- Keeps paint off the seal of a robot's waist reducer, and turns with the table above it.
- Datum: the waist axis and the table's underside; heights run down from there.
- The gap to protect lies 75 to 90 down, at about Ø370. The reducer's flange below it is Ø420.
- The fixed pedestal under the skirt is Ø508.
- A fixed stop block, out to radius 252, has its top 162 down. Its screws' heads stand 12 above that, out to radius 238. The skirt must pass over the block and round the heads, and the block's buffers must stay open to a hexagon key.
- The turning part of the stop hangs from the Ø430 hub inside and bears against the skirt's bore. A crash puts 66 kN on it.
- A boss for a hose post stands on the outside, 90 down.
- A zeroing gauge needs a Ø4 hole, 4 deep, 145 down, that lets no paint through. It lies 150° from the robot's front, counterclockwise seen from above, in line with its fellow in the pedestal when the waist is at zero.
- 40 a year.

A plain length of steel tube does all of this. It is sawn from Ø508 × 6.5 S235 and welded under the table, flush with the pedestal below.

At 155 mm long it hangs 65 below the gap at the seal, so spray would have to turn upward to reach it. It still passes 7 mm over the stop block. The block's screw heads reach 5 mm up inside the skirt, 9.5 mm clear of its bore. The buffers lie lower, in the open, where a key can reach them.

The Ø495 bore clears the reducer's flange by 37 mm. The stop's turning part is welded to both hub and skirt, so the wall helps to hold it. That wall also keeps the gauge hole blind: 4 mm of drilling and the drill's point leave over 1 mm of steel.

The lower rim is broken 0.3 by hand, since fitters reach under it. The gauge hole is drilled after welding.

The part in CadQuery (millimetres):

```python
"""Skirt. z runs up the waist axis from the floor, with the table's underside at 365; x points to the robot's front."""

import math
import cadquery as cq

DRILL_POINT = math.tan(math.radians(31))  # height of a 118 degree point for each mm of radius
EDGE_BREAK = 0.3  # on the lower rim, dressed by hand


def zero_hole(d, angle, station):
    """A radial hole in a link of diameter d. With the axis at zero, a two-pin gauge enters it and its fellow across the joint"""
    r, depth, lead = 2, 4, 1
    bottom = d / 2 - depth
    return (
        cq.Workplane("XZ")
        .polyline([
            (d / 2 + lead, station),
            (d / 2 + lead, station + r),
            (bottom, station + r),
            (bottom - r * DRILL_POINT, station),
        ])
        .close()
        .revolve(360, (0, station), (1, station))
        .rotate((0, 0, 0), (0, 0, 1), angle)
    )


WAIST_ZERO = 150
TABLE_UNDER = 365
SKIRT_D, SKIRT_WALL, SKIRT_FOOT = 508, 6.5, 210
SKIRT_ZERO = zero_hole(SKIRT_D, WAIST_ZERO, SKIRT_FOOT + 10)

skirt = (
    cq.Workplane("XY", origin=(0, 0, SKIRT_FOOT))
    .circle(SKIRT_D / 2)
    .circle(SKIRT_D / 2 - SKIRT_WALL)
    .extrude(TABLE_UNDER - SKIRT_FOOT)
    .faces("<Z")
    .edges()
    .chamfer(EDGE_BREAK)
    .cut(SKIRT_ZERO)
)

result = skirt
```
